Compound gear in the middle of a small robot's gear motor, turning freely at 1,000 rpm on a 2 mm steel pin.

Heights are along that pin from the motor's axis:
- Input: a 9-tooth pinion, module 0.5, shifted out by 0.3 module, on an axis 11.25 mm away, from -3.0 to 3.2 mm. Reduction 4:1.
- Output: a wheel on that same axis, module 0.5, shifted in by 0.15 module, from 3.35 to 5.05 mm, to be driven at 2:1.
- Under the input pinion, crown teeth rise to -1.9 mm and reach 7.9 mm from its axis.
- On the pin, the neighbours' faces are at -1.45 and 5.65 mm.
- The case walls are 10 mm from the pin's axis.
- Torque at most 30 mN·m, with the motor stalled.
- Greased, closed case. 4,000 a year.

Centres of 11.25 mm at module 0.5 mean 45 teeth a pair, so the ratios fix 36 teeth on the wheel and 15 on the pinion. Both are moulded together in acetal, so no joint between them has to carry torque.

The wheel is 18.9 mm over its tips and clears the case by about 0.6 mm. It is shifted in by 0.3 module to match its mate, so the centres stay standard. At 2.2 mm wide, from -1.3 to 0.9 mm, it passes 0.6 mm over the crown teeth.

The pinion runs on up to 5.5 mm and so covers the whole face of the wheel it drives. Its worst tooth force is 30 / 3.75 = 8 N. The tooth is 0.77 mm thick at its weakest, in the root radius, so with that force at its tip the form factor is 0.21. Over 1.7 mm of face that is 8 / (1.7 × 0.5 × 0.21) = 45 MPa, about two thirds of acetal's strength. Sharp roots would make that 50 MPa, and their corners would raise it further, so on wheel and pinion the roots have a radius of 0.1 mm. The radius still raises the stress locally, to about 1.37 × 45 = 62 MPa, which is close to acetal's strength but under it. It fits within the 0.125 mm of clearance under the mates' tips.

The 2.12 mm bore is 6.8 mm long, to limit tilt, and there is 0.15 mm of play at each end. The gate sits in a well 0.6 mm deep, so its stub can't rub.

The part in FreeCAD (millimetres):

```python
"""Second gear."""

import FreeCAD as App
import Part
from FreeCAD import Vector
from math import acos, cos, pi, radians, sin, tan

SIDES = (1, -1)  # left, right
LEAD_IN = 0.3
RUNNING_PLAY = 0.12
END_PLAY = 0.15
MODULE, PRESSURE_ANGLE, BACKLASH = 0.5, 20, 0.1
PINION_ADDENDUM, WHEEL_ADDENDUM, ROOT_CLEARANCE = 0.9, 1.2, 0.25  # in modules; with all play taken up the spur stages keep a contact ratio of 1.2
ROOT_RADIUS = 0.1  # in mm; it ends below the mates' tips
SECOND_TEETH = 36
STAGE_PINION_TEETH = 15
PINION_SHIFT, STAGE_SHIFT = 0.3, 0.15
PIN_D = 2
GATE_AT, GATE_WELL_D, GATE_WELL_DEPTH = 5.1, 2.6, 0.6  # the gate's stub stays under the back of each spur gear
SECOND_FACE = (-1.3, 0.9)
OUTPUT_FACE = (5.65, 7.7)


def rise(height, angle):
    return height * tan(radians(angle))


def involute(angle):
    return tan(angle) - angle


def half_tooth(teeth, shift, radius):
    """Half the angle that an involute tooth fills at this radius."""
    pitch, pressure = MODULE * teeth / 2, radians(PRESSURE_ANGLE)
    thickness = MODULE * (pi / 2 + 2 * shift * tan(pressure)) - BACKLASH / 2
    return thickness / (2 * pitch) + involute(pressure) - involute(acos(min(1, pitch * cos(pressure) / radius)))


def spur(teeth, shift):
    """The outline of a spur gear, with a tooth on +x. Pinions are shifted out, wheels in."""
    pitch = MODULE * teeth / 2
    own, mate = (PINION_ADDENDUM, WHEEL_ADDENDUM) if shift > 0 else (WHEEL_ADDENDUM, PINION_ADDENDUM)
    root, tip = pitch + MODULE * (shift - mate - ROOT_CLEARANCE), pitch + MODULE * (shift + own)
    base = pitch * cos(radians(PRESSURE_ANGLE))  # outside the root circle on both gears

    def point(tooth, side, radius):
        angle = 2 * pi * tooth / teeth + side * half_tooth(teeth, shift, radius)
        return Vector(radius * cos(angle), radius * sin(angle), 0)

    def root_fillet(tooth, side):
        """Three points of the root's rounding, from the flank to the floor of the gap."""
        corner = point(tooth, side, root)
        up = (point(tooth, side, base) - corner).normalize()
        across = (point(tooth + side, -side, root) - corner).normalize()
        half = up.getAngle(across) / 2
        setback = ROOT_RADIUS / tan(half)
        middle = corner + (up + across).normalize() * (ROOT_RADIUS / sin(half) - ROOT_RADIUS)
        return corner + up * setback, middle, corner + across * setback

    edges = []
    for k in range(teeth):
        edges.append(Part.LineSegment(point(k, -1, tip), point(k, 1, tip)).toShape())
        for side in SIDES:
            flank, middle, floor = root_fillet(k, side)
            edges.append(Part.Arc(*[point(k, side, r) for r in (base, (base + tip) / 2, tip)]).toShape())
            edges.append(Part.LineSegment(flank, point(k, side, base)).toShape())
            edges.append(Part.Arc(flank, middle, floor).toShape())
        edges.append(Part.LineSegment(root_fillet(k, 1)[2], root_fillet(k + 1, -1)[2]).toShape())
    return Part.Face(Part.Wire(Part.sortEdges(edges)[0]))


def toothed(teeth, shift, low, high):
    gear = spur(teeth, shift).extrude(Vector(0, 0, high - low))
    gear.translate(Vector(0, 0, low))
    return gear


def gear_bore(diameter, low, high):
    """A bore with a lead-in at its lower end."""
    r = diameter / 2
    lead_in = Part.makeCone(r + LEAD_IN, r, LEAD_IN, Vector(0, 0, low))
    return lead_in.fuse(Part.makeCylinder(r, high - low - LEAD_IN, Vector(0, 0, low + LEAD_IN)))


def gate_well(back):
    r = GATE_WELL_D / 2
    return Part.makeCone(r, r - rise(GATE_WELL_DEPTH, 15), GATE_WELL_DEPTH, Vector(GATE_AT, 0, back))


top = OUTPUT_FACE[0] - END_PLAY
gear = toothed(SECOND_TEETH, -PINION_SHIFT, *SECOND_FACE)
gear = gear.fuse(toothed(STAGE_PINION_TEETH, STAGE_SHIFT, SECOND_FACE[1], top)).removeSplitter()
gear = gear.cut(gear_bore(PIN_D + RUNNING_PLAY, SECOND_FACE[0], top))
gear = gear.cut(gate_well(SECOND_FACE[0]))

result = gear.removeSplitter()
Part.show(result)
```
